One leg holds a driven wheel under its steering turntable. Datum: the axle, 75 mm above the floor.

- Turntable underside 90 mm above the axle, with M8 threads at ±65 and ±80 mm and 6 mm dowel seats at ±31 mm, all in one row. Cables cross it in a central channel 44 mm wide.
- Spindle on the wheel side: 112 mm flange, 70 mm spigot, M6 threads at 48 mm radius, at -25, 25, 90, 155 and 205°. A 60 mm reducer passes through it.
- The reducer's 80 mm square input flange, with the motor behind it, stands 16 mm from the spindle's face.
- Nothing lower than 30 mm above the floor.

The wheel's centre is 40 mm from the spindle's face. It pushes up with 2.6 kN, and a skid adds 1.56 kN sideways at the floor. Wheel, leg and motor must drop out downwards together, and any leg must fit any turntable. 300 a year.

With 16 mm between the spindle and the reducer's input flange, I take 15 mm S355 plate. The M6 heads would foul that flange, so they sink 6.5 mm into the plate.

The body is 112 mm wide, like the flange. The weakest section runs through the two upper screw holes beside the 70 mm bore, 95 mm above the floor. Wheel load and skid together give 2.6 x 47.5 + 1.56 x 95 = 272 N m there. On a section modulus of about 1,300 mm³ that is 210 MPa, even without help from the spindle's flange.

At the top, ears widen the leg to 178 mm. Four M8 screws go up through their 40 mm height, where a driver reaches them from below. A notch 12 mm deep lets the cables into the channel.

The outline is laser-cut with stock on the top edge. That edge is then faced and its dowel holes reamed, after the bore, because the distance from axle to turntable must repeat from leg to leg.

The model, in build123d:

```python
"""Wheel leg. About the axle; the spindle sits on z = LEG_T. Four screws go up through its ears, so wheel, reducer and motor drop out under the robot as one."""

import math
from build123d import *

def polar(radius, angle):
    return (radius * math.cos(math.radians(angle)), radius * math.sin(math.radians(angle)))


FLIP = Rot(180, 0, 0)
CLEAR = {3: 3.4, 4: 4.5, 5: 5.5, 6: 6.6, 8: 9}  # ISO 273 medium
COUNTERBORE = {5: 9.5, 6: 11}  # for ISO 4762 heads
TIGHT = 0.03  # taken off the reamer where a dowel is driven in
LEAD = 0.5  # lead-in chamfer
GROUND = 30
TYRE_D = 150
TABLE_Z = 165
LEG_T = 15
LEG_HALF = 56
LEG_EAR_HALF = 89
LEG_EAR_H = 40
LEG_SCREW_X, LEG_DOWEL_X = (-80, -65, 65, 80), (-31, 31)
CHANNEL_W = 44
SPINDLE_SINK = 6.5
LEG_REAMED = 11
SPINDLE_SCREWS = [polar(48, a) for a in (-25, 25, 90, 155, 205)]
TRACTION_PILOT = 70
UP = (0, 0, 1)


def mouths(builder, z, *diameters):
    """The edges where holes of these sizes open at this height."""
    return [edge for edge in builder.edges().filter_by(GeomType.CIRCLE) if abs(edge.arc_center.Z - z) < 0.01 and any(abs(2 * edge.radius - d) < 0.01 for d in diameters)]


LEG_TOP = TABLE_Z - TYRE_D / 2


def leg_outline(top=LEG_TOP):
    with BuildSketch() as outline:
        side = [(LEG_HALF, GROUND - TYRE_D / 2), (LEG_HALF, LEG_TOP - LEG_EAR_H), (LEG_EAR_HALF, LEG_TOP - LEG_EAR_H), (LEG_EAR_HALF, top)]
        Polygon(*side, *[(-x, y) for x, y in side[::-1]], align=None)
        fillet(outline.vertices().group_by(Axis.Y)[1], 2)
        fillet(outline.vertices().group_by(Axis.Y)[0], 12)
        with Locations((0, LEG_TOP)):
            RectangleRounded(CHANNEL_W, 24, 8, mode=Mode.SUBTRACT)  # the traction motor's cables pass here
    return outline.sketch


with BuildPart() as leg:
    extrude(leg_outline(), LEG_T, dir=UP)
    Hole(TRACTION_PILOT / 2)
    chamfer(mouths(leg, 0, TRACTION_PILOT) + mouths(leg, LEG_T, TRACTION_PILOT), LEAD)
    with Locations(*[Pos(*point) * FLIP for point in SPINDLE_SCREWS]):
        CounterBoreHole(CLEAR[6] / 2, COUNTERBORE[6] / 2, SPINDLE_SINK)
    for d, depth, xs in ((CLEAR[8], LEG_EAR_H + 1, LEG_SCREW_X), (6 - TIGHT, LEG_REAMED, LEG_DOWEL_X)):
        with Locations(*[Location((x, LEG_TOP, LEG_T / 2), (-90, 0, 0)) for x in xs]):
            Hole(d / 2, depth)

result = leg.part
```
